A mower of 360 kg runs on two rubber track units. This part is the side of the right unit that faces the frame, and carries the unit's wheels and drive.

Datum: rear wheel axle; x forward, z up, in mm.
- Wheel axles with M16 ends at x 0, 289 and 561, z 0. A fourth, at x 837, must slide back at least 35 to slacken the track and come out forward.
- Top roller axle, M16, at (315, 152).
- Two M16 bolts to the frame at (153, 53) and (676, 53). Each draws the plate onto a 34.9 boss, through a 76 disc, 7.94 thick, that is welded on the frame side to spread the load.
- Drive axis at (157, 185): a 31.75 shaft passes through, and a 60.3 tube is welded on the frame side. Four M8 screws on a 95 circle are tightened from the wheel side.
- Wheels run 10 from the outer face; the frame rail is 29 from the inner face.
- Stay inside the track: radius 72 about the end axles, 92 about the drive axis.
- Loads: 3,530 N if one track carries everything; 225 N m of drive reaction.
- Mud and stones. 300 a year.

The plate has to locate six axes in one plane and resist bending sideways, because the track's load acts outside it. One laser-cut blank of 4.76 mm S355 puts every hole in place in a single setting.

Stiffness comes from folds along the lower edge and along the sloping upper edge ahead of x 330. They are 25 mm deep overall and turn toward the frame, since the wheels leave only 10 mm on the other side. That leaves 9 mm to the rail.

Axle holes are 16.5 mm. The front one is a slot, open at the plate's front edge, whose closed end lets the axle come back 42 mm. The drive opening is 44 mm, and four 22 mm holes around it pass a socket to the M8 screws. They clear the welded tube by 6 mm. The frame bolts have 17 mm holes. A relief cut where the upper fold begins keeps the sheet from tearing.

The model, in build123d:

```python
"""Right inner plate. x runs forward from the rear axle and y up from the ground, so the wheel axles lie at y = 96; z = 0 is the face toward the frame, and the wheels lie toward +z."""

import math
from build123d import *

T2 = 1.9
T3 = 3.04
T4 = 3.42
T5 = 4.76
T6 = 6.35
BEND_R = {T2: 2, T3: 3.5, T4: 3.5, T5: 5, T6: 6.5}
CLEAR = {3: 3.4, 4: 4.5, 6: 6.6, 8: 9, 10: 11, 12: 13.5, 16: 17}
BOSS_Z = 149
BOSS_XS = (153, 676)
BAND = 10
TREAD = 14
WHEEL_R = 72
AXLE_Z = WHEEL_R + BAND + TREAD
WHEEL_XS = (0, 289, 561, 837)
ROLLER = (315, 248)
AXLE_HOLE = 16.5
PLATE_LOW, PLATE_REAR, PLATE_FRONT, PLATE_APEX, PLATE_APEX_R = 55, (-14, 148), (872, 143), (133, 359), 55
PLATE_FLANGE, PLATE_FLANGE_X, PLATE_BEND, SLOT_X = 25, 330, 7, 787
PLATE_WINDOWS = ((BOSS_XS[0], 141, 42, 52), (BOSS_XS[1], 141, 42, 52), (352, 164, 106, 50))
SPROCKET = (157, 281)
UCF205 = dict(side=95, hub_d=68, bolts=70, hole=12, flange=14, hub=27, mid=16, bore=25, seat=52, long=34.1, short=14.3, ring=17, rim=33.7, grub=(6, 5))
REDUCER_PCD = 95


def polar(r, angle, centre=(0, 0)):
    return centre[0] + r * math.cos(math.radians(angle)), centre[1] + r * math.sin(math.radians(angle))


def heading(p, q):
    return math.degrees(math.atan2(q[1] - p[1], q[0] - p[0]))


def turns(points):
    """How far a line through the points turns to the left at each inner one."""
    return [(heading(b, c) - heading(a, b) + 180) % 360 - 180 for a, b, c in zip(points, points[1:], points[2:])]


def beside(points, gap):
    """The same line, moved gap to its left."""
    ways = [heading(p, q) for p, q in zip(points, points[1:])]
    inner = [polar(gap / math.cos(math.radians(turn / 2)), way + turn / 2 + 90, p) for p, way, turn in zip(points[1:], ways, turns(points))]
    return [polar(gap, ways[0] + 90, points[0]), *inner, polar(gap, ways[-1] + 90, points[-1])]


def outline(*corners):
    """A face through corners (x, y) or (x, y, radius)."""
    with BuildSketch() as sketch:
        Polygon(*[c[:2] for c in corners], align=None)
        for x, y, radius in [c for c in corners if len(c) == 3]:
            fillet(sketch.vertices().sort_by_distance((x, y, 0))[0], radius)
    return sketch.sketch


def folded(points, t, r=None):
    """The section of a bent sheet, whose metal lies to the left of the points."""
    r, other, bends = r or BEND_R[t], beside(points, t), turns(points)
    near = [(*p, r + t * (turn > 0)) for p, turn in zip(points[1:], bends)]
    far = [(*p, r + t * (turn < 0)) for p, turn in zip(other[1:], bends)]
    return outline(points[0], *near, points[-1], other[-1], *far[::-1], other[0])


def square(side, centre=(0, 0), turn=45):
    return [polar(side / math.sqrt(2), turn + 90 * k, centre) for k in range(4)]


outer = False
way = -1

fold, slope = PLATE_BEND + T5, heading(PLATE_APEX, PLATE_FRONT)
edge = lambda x, inward=0: (x, PLATE_FRONT[1] + (x - PLATE_FRONT[0]) * math.tan(math.radians(slope)) - inward / math.cos(math.radians(slope)))
start, end = edge(PLATE_FLANGE_X), PLATE_FRONT
start_in, end_in = polar(fold, slope - 90, start), polar(fold, slope - 90, end)
relief = polar(4, slope - 90, start_in)
web = outline(
    (PLATE_REAR[0], PLATE_LOW + fold), (PLATE_FRONT[0], PLATE_LOW + fold), (PLATE_FRONT[0], end_in[1] - 6), end_in, start_in, (*relief, 2),
    (*polar(-6, slope, relief), 2), polar(-6, slope, start), (*PLATE_APEX, PLATE_APEX_R), (*PLATE_REAR, 20))
lip = folded([(-fold - 1, 0), (0, 0), (0, PLATE_FLANGE)], T5, PLATE_BEND)
face = 0 if way > 0 else T5
with BuildPart() as plate:
    extrude(web, T5, dir=(0, 0, 1))
    for p, q in (((PLATE_REAR[0], PLATE_LOW), (PLATE_FRONT[0], PLATE_LOW)), (end, start)):
        out = Vector(*polar(1, heading(p, q) - 90))
        section = Plane((*p, face), x_dir=out, z_dir=out.cross(Vector(0, 0, way)))
        extrude(section * lip, math.dist(p, q), dir=Vector(q) - Vector(p))
    with BuildSketch():
        with Locations(*[(x, AXLE_Z) for x in WHEEL_XS[:-1]], ROLLER):
            Circle(AXLE_HOLE / 2)
        with Locations((SLOT_X + 60, AXLE_Z)):
            SlotOverall(120, AXLE_HOLE)
        if outer:
            for x, z, w, h in PLATE_WINDOWS:
                with Locations((x, z)):
                    RectangleRounded(w, h, 2.5)
            with Locations(*square(UCF205["bolts"], SPROCKET, 0)):
                Circle(CLEAR[10] / 2)
        else:
            with Locations(*[(x, BOSS_Z) for x in BOSS_XS]):
                Circle(CLEAR[16] / 2)
            with Locations(SPROCKET):
                Circle(22)
                with PolarLocations(REDUCER_PCD / 2, 4, 0):  # for the socket on the reducer's bolts
                    Circle(11)
    extrude(amount=T5, mode=Mode.SUBTRACT)

result = plate.part
```
